Wanted: a small fastener that puts a round eye on the face of a toy, 60,000 a year.

The face is a beam 7.8 mm thick with a 4.9 mm hole through it, counterbored 6.2 by 0.8 at both ends. The eye is an ABS tile with a round socket in its back, 4.72 mm across and 2 mm deep, in a wall 1 mm thick. It should sit with its back within 0.2 mm of the beam's front face, centred on the hole.

Nothing may stand out behind the beam by more than 0.5 mm. The eye should come off first when a child pulls at it, with the fastener staying in the beam. The eye should also not spin loosely. Everything is done by hand, many times over.

One half of the piece is a snap pin and the other a building stud.

The stud is 4.8 mm across and 0.8 mm high, so it is 0.08 mm tight in the eye's socket and does not reach its floor. A 0.3 mm chamfer helps it in.

The pin has a 5.9 mm collar that sits in the front counterbore. Its split end carries lips of 5.5 mm, which open into the rear one. The lips overlap the hole by 0.3 mm a side. Four ridges, 4.98 mm across, rub in the 4.9 mm hole and stop the spinning.

The stud is low so that the eye lets go first. The socket presses on it with about 7.7 N/mm². On a stud of the usual 1.7 mm that would act over 21 mm², and at a friction of 0.2 hold the eye with 32 N, more than the pin can match. Here 0.5 mm is left below the chamfer, or 7.4 mm², which holds with 11 N. The tightest eye, with 0.12 mm of interference, holds with 17 N and the loosest, with 0.04 mm, with 6 N, still enough for a light tile. A thinner stud is no cure: stud and socket are each held to 0.02 mm, so at 4.76 mm across some eyes would be loose and others as tight as at 4.8 mm.

The lips come out over ramps of 60°. The hole's draft widens it to 4.97 mm at the rear counterbore, so the lips overlap it there by 0.27 mm. Each half takes about 7.9 N to bend so far (acetal at 1900 N/mm² for so large a strain), and the ramps turn that into a pull of 2 x 7.9 x 2.96 = 47 N. But the pull acts about 0.9 mm outside the middle of each half's section and helps to bend it over its length of 5.2 mm, which leaves 47 / (1 + 1.5 x 2.96 x 0.9 / 5.2) = 27 N, or 25 N where the overlap is only 0.25 mm; the ridges add only a little. So the pin stays in the beam, where ramps of 45° would let go at 16 N. A push from behind with an axle still frees it. The crest of the lips lies 0.6 mm from the tip, which leaves the pin 0.15 mm of play and the eye no further than that from the beam.

The halves bend by about 3 % each time they pass the hole, which asks for acetal. A bore of 3.1 mm runs through the whole piece, so the walls of pin and stud are both about 0.8 mm and the mould fills and cools evenly.

The part in FreeCAD (millimetres):

```python
"""Stud pin."""

import math
import FreeCAD as App
import Part
from FreeCAD import Vector

PITCH = 8
HOLE = 4.9
CBORE_H = 0.8
CLUTCH = 0.08  # interference of the fits that a hand makes and parts; it asks for brick moulds, which hold each size to 0.02
PLAY = 0.2  # clearance of the system's running fits
STEP = PLAY / 2  # end play, and the clearance of pieces that only locate each other
PIN = HOLE - PLAY
PIN_BORE = 3.1
COLLAR = 5.9
LIP = 5.5
LIP_H = 0.6  # from the crest to the tip
LIP_LEAD, LIP_RELEASE = 35, 60  # ramps for going in and for coming out
PIN_SLOT = 1.3
PIN_SLOT_L = 5.8
RIDGE = 0.8
RIDGE_L = 4.8
STUD = 4.8
STUD_H = 0.8  # lower than the usual 1.7, so that the eye lets go before the pin
LAYER_END = PITCH - PLAY / 2
RELIEF = 0.3

X = Vector(1, 0, 0)


def slab(x, y, z):
    """A block between two values on each axis."""
    return Part.makeBox(x[1] - x[0], y[1] - y[0], z[1] - z[0], Vector(x[0], y[0], z[0]))


def about(middle, size):
    return middle - size / 2, middle + size / 2


def slot_overall(length, width, height):
    """A slot with round ends, long in y, extruded along +x from the YZ plane."""
    r = width / 2
    h = (length - width) / 2
    wire = Part.Wire([
        Part.Arc(Vector(0, h, -r), Vector(0, h + r, 0), Vector(0, h, r)).toShape(),
        Part.LineSegment(Vector(0, h, r), Vector(0, -h, r)).toShape(),
        Part.Arc(Vector(0, -h, r), Vector(0, -h - r, 0), Vector(0, -h, -r)).toShape(),
        Part.LineSegment(Vector(0, -h, -r), Vector(0, h, -r)).toShape(),
    ])
    return Part.Face(wire).extrude(X * height)


def pin_end(ridged):
    """The snap pin, along +x from the front face of its collar: collar, shank, slotted end and lips. Ridges make it grip."""
    collar = Part.makeCylinder(COLLAR / 2, CBORE_H, Vector(0, 0, 0), X)
    crest = LAYER_END - LIP_H
    root = crest - (LIP - PIN) / 2 / math.tan(math.radians(LIP_RELEASE))
    shank = Part.makeCylinder(PIN / 2, root, Vector(0, 0, 0), X)

    tip = LIP / 2 - LIP_H * math.tan(math.radians(LIP_LEAD))
    profile = Part.makePolygon([
        Vector(root, 0, 0),
        Vector(LAYER_END, 0, 0),
        Vector(LAYER_END, tip, 0),
        Vector(crest, LIP / 2, 0),
        Vector(root, PIN / 2, 0),
        Vector(root, 0, 0),
    ])
    lips = Part.Face(profile).revolve(Vector(0, 0, 0), X, 360)
    lips = lips.common(slot_overall(LIP + STEP, PIN - STEP, PITCH))

    pieces = [shank, lips]
    if ridged:
        r = (HOLE + CLUTCH - RIDGE) / 2
        for angle in (45, 135, 225, 315):
            a = math.radians(angle)
            base = Vector(CBORE_H, r * math.cos(a), r * math.sin(a))
            pieces.append(Part.makeCylinder(RIDGE / 2, RIDGE_L, base, X))
    body = collar.multiFuse(pieces).removeSplitter()

    body = body.cut(Part.makeCylinder(PIN_BORE / 2, 2 * PITCH, Vector(-PITCH, 0, 0), X))
    body = body.cut(slab((LAYER_END - PIN_SLOT_L, PITCH), about(0, PIN_SLOT), about(0, PITCH)))
    return body.removeSplitter()


stud = Part.makeCylinder(STUD / 2, STUD_H, Vector(-STUD_H, 0, 0), X)
rim = [e for e in stud.Edges if abs(e.CenterOfMass.x + STUD_H) < 1e-6]
stud = stud.makeChamfer(RELIEF, rim)
stud = stud.cut(Part.makeCylinder(PIN_BORE / 2, 2 * PITCH, Vector(-PITCH, 0, 0), X))

result = pin_end(True).fuse(stud).removeSplitter()
Part.show(result)
```
